The base of a wafer robot is a plate hung under a flange by three posts. One side has no post, and the plate would give there when the lift drives push.

- Join the two plates at that side. Their facing surfaces are 613.3 mm apart, and the posts already fix this distance.
- Below: an M6 screw comes up through the base plate and stands 7.3 mm proud.
- Above: an M6 stud stands 10.5 mm out of the flange.
- The axis is 114.5 mm from the robot's centre, inside a shell of 123 mm inner radius.
- Load: two neighbouring drives at their 950 N peak, taken wholly here, so 1,900 N pull or push.
- Our lathe takes 500 mm at most.
- One per robot, 150 a year.

At 613.3 mm the piece is too long for the lathe, so it should need no turning. Ground shafting is already straight and round. It is sawn, drilled and tapped M6 at both ends, then ground to length. Length is what matters: a stay longer or shorter than the posts' spacing would tilt the flange.

A diameter of 12.7 mm leaves 2.1 mm to the shell. In compression it buckles at about π² × 205,000 × 1,277 / 613² = 6,900 N, against 1,900 N. In tension the ring round the thread has 98 mm², so it sees 19 N/mm².

The threads are 14 mm deep, which takes either the screw or the longer stud without bottoming. Both ends are alike, so it fits either way up.

The model, in build123d:

```python
"""Stay."""

import math
from build123d import *

BASE_T = 12.7
FLANGE_Z = 622
FLANGE_RECESS = 4
FLANGE_UNDER = FLANGE_Z + FLANGE_RECESS
STAY_D = 12.7
STOP_D = 12.7
PITCH = {2.5: 0.45, 3: 0.5, 4: 0.7, 5: 0.8, 6: 1, 8: 1.25}
CORE = {2.5: 2.05, 3: 2.5, 4: 3.3, 5: 4.2, 6: 5, 8: 6.8}
CENTRE = ((0, 0),)
LOW = (Align.CENTER, Align.CENTER, Align.MIN)


def disc(d, z0, z1, points=CENTRE, mode=Mode.ADD):
    with Locations(*[(*p, min(z0, z1)) for p in points]):
        Cylinder(d / 2, abs(z1 - z0), align=LOW, mode=mode)


def bore(d, z0, z1, points=CENTRE):
    disc(d, z0, z1, points, Mode.SUBTRACT)


def tapped(m, face, depth, points=CENTRE, deeper=3):
    """A blind thread, upward if depth is positive, drilled so many pitches deeper."""
    bore(m, face, face + depth, points)
    bore(CORE[m], face, face + depth + math.copysign(deeper * PITCH[m], depth), points)


def rounded(corners, plane=Plane.XY):
    """An outline through corners (x, y, radius)."""
    with BuildSketch(plane) as outline:
        with BuildLine():
            Polyline(*[c[:2] for c in corners], close=True)
        make_face()
        for x, y, *r in corners:
            if r and r[0]:
                fillet(outline.vertices().sort_by_distance((x, y, 0))[0], r[0])
    return outline.sketch


def section(corners):
    """The half section of a turned piece, from corners (diameter, z, chamfer); a negative chamfer is a radius."""
    points = []
    for k, (d, z, *edge) in enumerate(corners):
        here, size = Vector(d / 2, z), edge[0] if edge else 0
        if size > 0:
            points += [tuple(here + (Vector(n[0] / 2, n[1]) - here).normalized() * size)[:2] for n in (corners[k - 1], corners[(k + 1) % len(corners)])]
        else:
            points.append((d / 2, z, -size))
    return rounded(points, Plane.XZ)


POST_THREAD = 14
STAY_L = FLANGE_UNDER - BASE_T


def stop_section(length, d=STOP_D):
    return [(0, 0), (d, 0, 0.5), (d, length, 0.5), (0, length)]


with BuildPart() as stay:
    revolve(section(stop_section(STAY_L, STAY_D)), Axis.Z)
    tapped(6, 0, POST_THREAD)
    tapped(6, STAY_L, -POST_THREAD)

result = stay.part
```
